The grey steel front of a switchgear breaker needs a coloured field that sets off what the operator presses, reads and cranks. Sizes are in mm, x from the front's centre line and z from the floor.
- The front is flat from z 165 to 580. Handles begin at x ±151.
- Two button bezels are already fitted and stand proud: 33 wide, from z 366.5 to 412, centred on x ±55.
- Three windows must stay clear: 30 x 8 at (±59.5, 248) and 20 x 19 at (0, 247).
- A crank enters by a 19 hole at (118, 182).
- A rating plate, 79 x 51, lies on the steel at (-95, 320.5).
- It is touched and wiped, indoors, and carries no load.
- 1,500 a year.

Nothing loads this part; it only has to lie flat and leave every opening free. A 0.3 mm PET foil, glued on, does that, and a steel-rule die cuts outline and openings in one stroke.

It measures 298 x 339 mm. That leaves 2 mm to each handle, and its lower edge starts where the front becomes flat, so no edge is glued over a bend.

The two bezels locate it. Their cut-outs are 34 x 46.5 mm, 0.5 mm larger all round, and the foil is dropped over them. Windows, crank hole and rating plate get 3 mm all round instead. On the bezels the foil can shift by 0.5 mm and turn by 0.4°, which moves the crank's opening by 2 mm at most, so its edge can't creep over a window or into the crank's way. The same play could let a lower corner 1 mm down over the bend, so the foil is held up against both bezels while it is glued: that sets it level, with its lower edge at z 165.5. The narrowest strip left is 4.5 mm, below the crank hole.

The model, in FreeCAD:

```python
"""Fascia foil, seen from the front: y is the height above the floor, and z = 0 is the glued face."""

import FreeCAD as App
import Part
from FreeCAD import Vector


def grid(us, vs):
    return [(u, v) for u in us for v in vs]


def both(size, middle=0):
    return middle - size, middle + size


BUTTON_X = 55
BUTTON_Z = 394
BUTTONS = grid(both(BUTTON_X), [BUTTON_Z])
BEZEL = 31
BEZEL_SCREW = 21
WINDOW_X, WINDOW_Z = 59.5, 248
WINDOWS = [((-WINDOW_X, WINDOW_Z), 30, 8), ((0, WINDOW_Z - 1), 20, 19), ((WINDOW_X, WINDOW_Z), 30, 8)]
CHARGE_HOLE, CHARGE_HOLE_D = (118, 182), 19
FASCIA_W, FASCIA_Z, FASCIA_MARGIN, T_FOIL = 298, (165, 504), 3, 0.3
RATING_PLATE = ((-95, 320.5), 79, 51)
THROUGH = 1000


def panel(us, vs, start=-THROUGH, end=THROUGH):
    """A rectangular block between two values of u and two of v."""
    return Part.makeBox(us[1] - us[0], vs[1] - vs[0], end - start, Vector(us[0], vs[0], start))


def window(centre, width, height):
    return panel(both(width / 2, centre[0]), both(height / 2, centre[1]))


foil = panel(both(FASCIA_W / 2), FASCIA_Z, 0, T_FOIL)
cutters = [window(at, width + 2 * FASCIA_MARGIN, height + 2 * FASCIA_MARGIN) for at, width, height in (*WINDOWS, RATING_PLATE)]
cutters += [panel(both(BEZEL / 2 + 1.5, x), (z - BEZEL_SCREW - 7, z + BEZEL / 2 + 3)) for x, z in BUTTONS]
cutters.append(Part.makeCylinder(CHARGE_HOLE_D / 2 + FASCIA_MARGIN, 2 * THROUGH, Vector(*CHARGE_HOLE, -THROUGH)))

result = foil.cut(cutters)
Part.show(result)
```
